A lander holds a small rover down by release bolts that enter its belly from below. This is the seat for one bolt.

- The bolt is M6 with a 90 degree cone, which must centre itself in the seat.
- The belly there is an aluminium pad 7 mm thick and 28 mm across, with an 18 mm hole through it.
- The seat may stand 2 mm out under the belly and 20 mm up inside.
- At launch the bolt pulls down with 510 N.
- Bolts are fitted and released many times in tests.
- Once the bolt has gone, no dust may enter the body.
- Twelve a year.

Bolts that come and go would wear a thread cut straight into the aluminium pad, so the seat is a separate turned piece. Grade 2 titanium is harder than the pad and weighs little over half as much as steel, but it can gall, so the bolts must go in greased.

A 14 mm cone at the mouth narrows at 90 degrees to the M6 thread, which runs for 9 mm. With about 85 mm² in shear, 510 N makes 6 MPa. The hole is blind, with a 1.5 mm roof over the tap drill, and this keeps dust out without a plug. Its floor must be finished flat, as drawn, with a flat-ended 5 mm cutter: the point of a common 118 degree drill is 1.5 mm long, and at full depth it would come out through the roof. The common drill must therefore stop with its tip short of the floor.

The shank fills the 18 mm hole and has an 18 by 0.75 thread on its inner part, for a ring nut on top of the pad. The bolt's pull therefore goes through the nut into the full 7 mm. The 22 mm flange below is only 1 mm thick, as it just locates the seat and takes the nut's clamping.

The part in CadQuery (millimetres):

```python
"""Hold-down socket. An M6 release bolt of the lander draws its 90 degree cone into this seat; the thread is blind, so no dust gets in. z = 0 lies on the belly."""

import cadquery as cq

FIT = 0.04  # off a pilot or slip-fit shaft
LEAD = 0.4  # lead-in chamfer
PITCH = {2: 0.4, 2.5: 0.45, 3: 0.5, 4: 0.7, 6: 1.0}
SOCKET_D = 18
SOCKET_FLANGE = (22, 1)
SOCKET_CONE = 14
SOCKET_L = 12
SOCKET_TOP = (10, 16.5)

SOCKET_FLOOR = SOCKET_L + 3 * PITCH[6]


def hold_down_section():
    (flange, t), (top, high), core = SOCKET_FLANGE, SOCKET_TOP, 6 - PITCH[6]
    body = SOCKET_D - FIT
    return cq.Workplane("XZ").polyline([
        (SOCKET_CONE / 2, -t),
        (flange / 2 - 0.3, -t), (flange / 2, -t + 0.3),
        (flange / 2, 0),
        (body / 2, 0),
        (body / 2, SOCKET_L - 0.6), (body / 2 - 0.6, SOCKET_L),
        (top / 2, SOCKET_L),
        (top / 2, high - LEAD), (top / 2 - LEAD, high),
        (0, high),
        (0, SOCKET_FLOOR),
        (core / 2, SOCKET_FLOOR),
        (core / 2, SOCKET_L),
        (6 / 2, SOCKET_L),
        (6 / 2, (SOCKET_CONE - 6) / 2 - t),
    ]).close()


socket = hold_down_section().revolve(360, (0, 0, 0), (0, 1, 0))

result = socket
```
